Two guides at one end of a 5 kg tap-off box, above and below, lead it onto busbar trunking, carry its weight there and house a hand claw. In mm outward from the trunking's middle and behind the box's back: the casing's edge is at 73, free for 65 behind; the box has a pocket 72 wide and 52 deep from 63.2 outward, with grooves 76.2 across and 13.5 deep between 63.5 and 67.3, and in its end face two screw bosses 44 apart at 80 and a 7.5 plunger at 82.5. The claw swings 16° on a 5 pin at 71, 8 inside the pocket, its 53 wide pad runs from 43 inside to 21 behind, and a 10 coil, 25 inside, pushes it outward from 67 with up to 20 N; one guide may bear all 49 N, and 20,000 a year are needed.

This guide slides on the casing, bears 49 N and frames a claw, all beside live trunking. An insulating moulding in PC-ABS V0 with 3 mm walls does that in one piece.

- **Guiding:** the side walls rest at 73.3 mm, 0.3 mm clear of the casing, and reach 55 mm back. Their last 12 mm open by 6 mm as a lead-in.
- **Weight:** tongues 75 mm across and 3 mm thick sit in the box's grooves, so the screws need not carry it.
- **Screws:** their heads sit 49 mm deep in the pocket, so the back is left open for a screwdriver.
- **Claw stops:** the front edge of a shallow tray, 21 mm behind the back, stops the claw at rest. The front wall stops it when pressed.
- **Spring seat:** a shelf reaches 32 mm from the front wall, so two ribs 9 mm high stiffen it. A 7.4 mm peg centres the coil.

Slides form the mounting face and the pivot holes.

The model, in build123d:

```python
"""Bracket."""

from math import radians, tan
from build123d import *

WALL = 3
PLAY = 0.3
DRAFT = 0.6
SLOPE = tan(radians(DRAFT))
FAR = 250
CUT = Mode.SUBTRACT
SIDES = (1, -1)
COLLAR_Z = 52
TRUNK_HALF = 73
REST = TRUNK_HALF + PLAY
BRACKET_HALF = 35
BRACKET_BACK = 55
BRACKET_TOP = 100
BRACKET_FLOOR = 64
PAD_HALF = 26.5
PAD_BACK = 21
PIVOT_Y = -8
PIVOT_Z = 71
CLAW_PIN_D = 5
CLAW_SPRING_Y = -25
TONGUE_HALF, TONGUE_L = 37.5, 13  # tongues in the base's grooves carry the weight
FIX_X = 22
FIX_Z = 80
FIX_HOLE = 4.6
PLUNGER_Y = 82.5
BOLT_HOLE = 8.4


def shape(points, r=0):
    """A polygon with rounded corners."""
    turn = sum(a[0] * b[1] - a[1] * b[0] for a, b in zip(points, [*points[1:], points[0]]))
    with BuildSketch() as sketch:
        Polygon(*(points if turn > 0 else points[::-1]), align=None)
        if r:
            fillet(sketch.vertices(), r)
    return sketch.sketch


def rect(x0, x1, y0, y1, r=0):
    return shape([(x0, y0), (x1, y0), (x1, y1), (x0, y1)], r)


def grown(sketch, amount):
    with BuildSketch() as result:
        add(sketch)
        if amount:
            offset(amount=amount)
    return result.sketch


def drafted(sketch, z0, z1, mode=Mode.ADD, grow=0):
    """Extrudes the sketch from z0 to z1, narrowing by the draft."""
    return loft([grown(sketch, grow - abs(z - z0) * SLOPE).moved(Pos(Z=z)) for z in (z0, z1)], ruled=True, mode=mode)


def posts(points, d, z0, z1, mode=Mode.ADD):
    """Round bosses or cored holes from z0 to z1, narrowing by the draft."""
    radii = (d / 2, d / 2 - abs(z1 - z0) * SLOPE)
    with Locations([(x, y, (z0 + z1) / 2) for x, y in points]):
        Cone(*(radii if z1 > z0 else radii[::-1]), abs(z1 - z0), mode=mode)


def rounds(points, d, z0, z1, mode=Mode.ADD):
    with Locations([(x, y, (z0 + z1) / 2) for x, y in points]):
        Cylinder(d / 2, abs(z1 - z0), mode=mode)


def across(sketch, plane, half=FAR, mode=Mode.ADD):
    """Extrudes the sketch to both sides of the plane."""
    return extrude(plane * sketch, half, both=True, mode=mode)


def disc(x, y, d):
    with BuildSketch() as sketch, Locations((x, y)):
        Circle(d / 2)
    return sketch.sketch


def bracket_wall(z):
    """Where the inside of the bracket's front wall lies at height z."""
    return WALL - COLLAR_Z - (z - BRACKET_FLOOR) * SLOPE


def pad_window(back):
    return rect(-PAD_HALF - 0.5, PAD_HALF + 0.5, bracket_wall(BRACKET_TOP), back)


def sole(back):
    """All that lies under a wall which rests on the trunking, with a lead-in at its back end."""
    return shape([(-PLAY, 0), (-PLAY, REST), (back - 12, REST), (back, REST + 6), (FAR, REST + 6), (FAR, 0)])


BRACKET_HOLES = [*[(s * FIX_X, FIX_Z, FIX_HOLE) for s in SIDES], (0, PLUNGER_Y, BOLT_HOLE)]

front = -COLLAR_Z
with BuildPart() as bracket:
    drafted(rect(-BRACKET_HALF, BRACKET_HALF, front - 5, BRACKET_BACK, 1.5), BRACKET_FLOOR, BRACKET_TOP)
    drafted(rect(-TONGUE_HALF, TONGUE_HALF, -TONGUE_L, -1), BRACKET_FLOOR, BRACKET_FLOOR + WALL)
    across(rect(-FAR, front, 0, FAR), Plane.YZ, mode=CUT)
    drafted(rect(WALL - BRACKET_HALF, BRACKET_HALF - WALL, front + WALL, BRACKET_BACK - WALL), BRACKET_FLOOR, BRACKET_TOP - WALL, CUT)
    # Shallow tray behind the pad, and the pad's window
    drafted(rect(-PAD_HALF - 3.5, PAD_HALF + 3.5, PAD_BACK, BRACKET_BACK - 1), BRACKET_TOP - WALL, BRACKET_TOP - 2 * WALL)
    drafted(pad_window(BRACKET_BACK - WALL), BRACKET_TOP, BRACKET_TOP - WALL, CUT)
    drafted(pad_window(0), BRACKET_TOP, BRACKET_FLOOR, CUT)
    # The side walls rest on the trunking, with a lead-in; the back is open for a screwdriver
    across(sole(BRACKET_BACK), Plane.YZ, mode=CUT)
    drafted(rect(WALL - BRACKET_HALF, BRACKET_HALF - WALL, 0, FAR), BRACKET_FLOOR, BRACKET_TOP - 2 * WALL, CUT)
    # Ribbed spring seat, pivot, and holes for the screws and the plunger
    drafted(rect(-12, 12, front + 1, CLAW_SPRING_Y + 8), BRACKET_FLOOR, BRACKET_FLOOR + WALL)
    for s in SIDES:
        drafted(rect(s * 9, s * 11, front + 1, CLAW_SPRING_Y), BRACKET_FLOOR + WALL, BRACKET_FLOOR + 4 * WALL)
    posts([(0, CLAW_SPRING_Y)], 7.4, BRACKET_FLOOR + WALL, BRACKET_FLOOR + 2 * WALL)
    rounds([(0, CLAW_SPRING_Y)], 3, BRACKET_FLOOR, BRACKET_FLOOR + WALL, CUT)
    across(disc(PIVOT_Y, PIVOT_Z, CLAW_PIN_D), Plane.YZ, mode=CUT)
    for hole in BRACKET_HOLES:
        across(disc(*hole), Plane.XZ.offset(-front), 5, CUT)

result = bracket.part
```
